A technician uses this part to work a relay's contacts by hand: a press for a moment's test, a lift to leave them operated.

- Datum: the pivot axis. The handle points to the near side.
- Housing: a slot 1.8 mm wide in the clear cover. Its side walls have grooves 1.8 mm wide and 2.8 mm apart at their floors, with round blind ends on the pivot axis and open below.
- Roof: 0.8 mm below the axis, under the handle. The far wall is 2.7 mm away and ends 1.6 mm above the axis.
- Plunger: its flat top lies 1.0 mm below the axis and pushes up. A press must move it down about 1.3 mm; the locked position holds it 1.35 mm down, against 3.6 N, and it can go 1.6 mm at most.
- Locked, it must stay without a hand on it. Under 10 N to work.
- 500,000 a year.

Two motions from one moulding: the lever slides down for a test and turns to lock. Trunnions 1.7 mm in diameter and 2.65 mm across are moulded on, so there is no pin. They hang in the grooves' blind ends and can only go down.

The body is 1.6 mm thick. At rest a flat, 1.0 mm below the axis, lies on the plunger. Pressed, the lever slides 1.3 mm until the handle's underside meets the roof.

For the lock, the far side has a second flat 2.35 mm from the axis. Lifted by 105 degrees, it faces down and holds the plunger 1.35 mm lower. The corner between the flats, rounded by 0.7 mm, reaches 2.5 mm. The plunger therefore has to be pushed a further 0.16 mm before the lever can fall back, and the handle rests on the far wall.

On the lever's way there, the corner between the second flat and the handle's top has to pass the far wall. Also rounded by 0.7 mm, it would reach 2.69 mm from the axis and pass with only 0.02 mm to spare, while the trunnions can shift by 0.05 mm. This corner is therefore rounded by 1.0 mm, which brings it in to 2.61 mm and leaves 0.09 mm.

The handle is 6.6 mm long, with a pip and a shallow hollow for a fingernail. PA6 V0 slides well on the polycarbonate cover, and the mould opens along the pivot, with one small slide for the hollow.

CAD program (CadQuery, mm):

```python
"""Test lever. Origin on its pivot. Pressed down, it tests the contacts; lifted, its lobe passes the centre and locks them."""

from math import cos, radians, sin
import cadquery as cq

HEIGHT = 36.7
RIM_Z = 6
ROOF_H = 33.7
PIVOT_Z = 40.5
LEVER_T = 1.6
HANDLE_L = 6.6
PIP_H = 0.35
HANDLE_TOP = RIM_Z + HEIGHT - PIVOT_Z
TILT, LIFT = 12, 105
TRUNNION_D, TRUNNION_L, CAM_H, CAM_HEEL, LOBE_R = 1.7, 2.65, 1, 1.25, 0.7
CREST_R = 1  # between lock flat and handle's top; with the lobe's radius this corner could rub on the cover's far wall
LOCK_DROP = 1.35
SOLE = (RIM_Z + ROOF_H - PIVOT_Z + (HANDLE_L - 0.3) * sin(radians(TILT))) / cos(radians(TILT))  # the handle's underside

lock = [((CAM_H + LOCK_DROP + z * cos(radians(LIFT))) / sin(radians(LIFT)), z, r) for z, r in ((-CAM_H, LOBE_R), (HANDLE_TOP, CREST_R))]

# corners (y, z, radius)
corners = [
    (-HANDLE_L, SOLE, 0.3),
    (-CAM_HEEL, SOLE, 0.1),
    (-CAM_HEEL, -CAM_H, 0.5),
    *lock,
    (-HANDLE_L, HANDLE_TOP, 0.3),
]
lever = cq.Workplane("YZ").polyline([(y, z) for y, z, _ in corners]).close().extrude(LEVER_T / 2, both=True)
for y, z, radius in corners:
    lever = lever.edges(cq.selectors.NearestToPointSelector((0, y, z))).fillet(radius)

# pip on the handle
pip_z = HANDLE_TOP + PIP_H - 1.5
pip = (
    cq.Workplane("YZ")
    .moveTo(-0.6 - 1.5, pip_z)
    .threePointArc((-0.6, pip_z + 1.5), (-0.6 + 1.5, pip_z))
    .close()
    .extrude(LEVER_T / 2 - 0.2, both=True)
)

# hollow for a finger nail
hollow = cq.Workplane("XY", origin=(0, -4.1, HANDLE_TOP)).box(0.8, 3.8, 0.4)

trunnions = cq.Workplane("YZ").circle(TRUNNION_D / 2).extrude(TRUNNION_L / 2, both=True)

result = lever.union(pip).cut(hollow).union(trunnions)
```
